A robotic mower's cutter motor hangs in a round cup that passes through the floor of the sealed chassis, and this flexible piece closes the gap between them against hose water and grass. The floor's collar is 81 mm across and 6 mm high; the cup's upper end is 59 mm across and stands 64 mm above the collar's top at the highest cut, then sinks 40 mm and drifts 6.6 mm forward. The cup's top edge has a step 1.5 mm deep and 1.5 mm wide, over which a plate with a 61.4 mm rim is screwed. A height mechanism of 22 mm radius turns about an upright axis 74 mm ahead of the cup's. The piece must not hold the cutter up, since it settles by its weight of about 10 N, from -10 to 50 °C; 100,000 a year.

Only about 10 N is there to fold it, so the flanks must be thin and many. I mould it in EPDM, which stays soft in frost and stands water and ozone.

Between its cuffs it is 57.5 mm long at the highest cut and 17.5 mm at the lowest. Four crests and three roots give eight flanks of roughly 0.8 mm, which fold solid in under 8 mm, so they are never crushed. The force to fold them is to be tested. The topmost flank lies flatter and thins to 0.5 mm at its crest, so that test must also look for tears there.

The rounded crests reach 48.7 mm radius, about 3 mm short of the height mechanism. As the cup drifts forward the folds lean that way, so rubbing is to be tested too. The roots stay at 38 mm or more, outside the cup.

The lower cuff fits the collar and takes a tie. The upper one ends in an inward lip 1.8 mm thick, which the plate squeezes into the 1.5 mm step. To leave the mandrel the roots stretch by about a fifth.

CAD program (OpenSCAD, mm):

```openscad
// Bellows, about the cup's axis at the highest cut; z counts from the ground, so the collar's top lies at 109.

$fn = 192;

WALL = 3.0;  // of the chassis floor
FLOOR_Z = 100;
CUP_R = 30;
CUP_TOP = 173;
OPENING_R = 38;
OPENING_TOP = 109;

ARC_STEPS = 12;  // per rounded corner

function unit(v) = v / norm(v);
function xy(p) = [p[0], p[1]];

// The points of a polygon through (x, y) or (x, y, corner radius).
function outline(points) = [
    for (k = [0 : len(points) - 1])
        let (
            n = len(points),
            p = points[k],
            c = xy(p),
            u = unit(c - xy(points[(k + n - 1) % n])),
            v = unit(xy(points[(k + 1) % n]) - c),
            bend = atan2(cross(u, v), u * v)
        )
        each len(p) < 3 ? [c] :
            let (
                r = p[2],
                spoke = [u[1], -u[0]] * r * sign(bend),
                centre = c - u * r * tan(abs(bend) / 2) - spoke
            )
            [for (i = [0 : ARC_STEPS])
                let (a = bend * i / ARC_STEPS)
                centre + [spoke[0] * cos(a) - spoke[1] * sin(a),
                          spoke[0] * sin(a) + spoke[1] * cos(a)]]
];

// A profile (r, z) or (r, z, corner radius) turned about an upright axis.
module turned(profile) {
    rotate_extrude() polygon(outline(profile));
}

CUFF_LIP = 1.5;
BELLOWS_FOLDS = [[49, 116], [37.5, 124], [49, 131.5], [37, 139], [48.5, 146.5], [36, 154], [46.5, 161]];  // crests and roots; 58 long, 18 at the lowest cut, 8 when solid

// The bellows' section from cuff to cuff: its inside (0), its outside (1), or between.
function bellows_line(out) =
    let (
        low = OPENING_R + 2.5 + 1.5 * out,
        high = CUP_R - 0.5 + 1.5 * out
    )
    [
        [low, FLOOR_Z + WALL],
        [low, OPENING_TOP + 1],
        for (k = [0 : len(BELLOWS_FOLDS) - 1])
            [BELLOWS_FOLDS[k][0] + 1.5 * out,
             BELLOWS_FOLDS[k][1],
             1.5 + 0.9 * (k % 2 == 1 ? 1 - out : out)],
        [high, CUP_TOP - 5.5 + 0.4 * out],
        [high, CUP_TOP - CUFF_LIP]
    ];

inside = bellows_line(0);
outside = bellows_line(1);
last = len(inside) - 1;
lip = [
    [inside[last][0] - CUFF_LIP, CUP_TOP - CUFF_LIP],
    [inside[last][0] - CUFF_LIP, CUP_TOP + 0.3],
    [outside[last][0], CUP_TOP + 0.3]
];

turned([
    each inside,
    each lip,
    for (k = [last - 1 : -1 : 0]) outside[k]
]);
```
